A lantern's globe is raised by a cranked 3 mm wire, and two of these parts hold that wire against the frame's side tubes while it turns through 78 degrees. With the wire's axis as zero, the crest of the tube's rib lies 1.7 mm behind it and runs almost straight down. The crest is flat for only about 3 mm of its width; 4 mm to each side of its middle, the tube's 0.5 mm sheet lies 1.5 mm further back. The wire is bent at both ends before it is fitted, so it can't be threaded in endways, and thumb and spring together load one part with up to about 25 N; everything is painted first, and 200,000 are needed a year.

Since the wire cannot be threaded in, the lug has to be open at first and closed afterwards. It is a strip of DC01, 8 mm wide and 1 mm thick, folded into a hook. Its leg lies on the tube's rib below the wire and is plug-welded to the crest through a 3 mm hole. Once the painted wire is in place, the hook's end is bent over it.

The closed hook leaves 3.4 mm for the 3 mm wire, so paint does not bind it. The tube itself forms the fourth side, and the tip stops 0.7 mm short of it.

The worst load pulls the wire straight away from the tube. It acts about 2.2 mm above the hook's lower arm: 25 x 2.2 = 55 N mm on a section modulus of 1.33 mm3, or about 40 MPa in that arm. That is low for this steel, which is also soft enough to bend shut in place.

The leg bears more, and tacks can't hold it close under the hook: it is wider than the crest, its edges stand 1.5 mm off the tube, and only its lower end, 10 mm below the wire, could be tacked. There the load would bend the leg with 25 x 10 = 250 N mm, or nearly 190 MPa, and peel the tack open. So the hole for the plug weld is centred 6 mm below the wire's axis, on the flat of the crest. The weld has to fill it, so that the leg keeps its full section. That leaves 25 x 6 = 150 N mm, or about 113 MPa, at the weld, against a yield point of at least 140 MPa for DC01.

CAD program (CadQuery, mm):

```python
"""Pivot lug."""

import cadquery as cq

LIFTER_WIRE = 3
LIFTER_PLAY = 0.2
LUG_R = LIFTER_WIRE / 2 + LIFTER_PLAY
LUG_W = 8
LUG_T = 1
BEND_R = 1.5 * LUG_T
OUTER_R = LUG_R + LUG_T
PLUG_D = 3  # hole that the plug weld fills
PLUG_Z = -6

# centre of the bend between the leg and the eye
bend_y = -LUG_R + BEND_R
bend_z = -LUG_R - BEND_R

result = (
    cq.Workplane("YZ")
    .moveTo(-LUG_R, -10)
    .lineTo(-LUG_R, bend_z)
    .tangentArcPoint((bend_y, -LUG_R), relative=False)
    .lineTo(0, -LUG_R)
    .threePointArc((LUG_R, 0), (0, LUG_R))
    .lineTo(-1, LUG_R)
    .lineTo(-1, OUTER_R)
    .lineTo(0, OUTER_R)
    .threePointArc((OUTER_R, 0), (0, -OUTER_R))
    .lineTo(bend_y, -OUTER_R)
    .tangentArcPoint((-LUG_R + LUG_T, bend_z), relative=False)
    .lineTo(-LUG_R + LUG_T, -10)
    .close()
    .extrude(LUG_W / 2, both=True)
)

# the plug weld's hole, through the leg only
plug = cq.Workplane("XZ").center(0, PLUG_Z).circle(PLUG_D / 2).extrude(OUTER_R, both=True)
result = result.cut(plug)
```
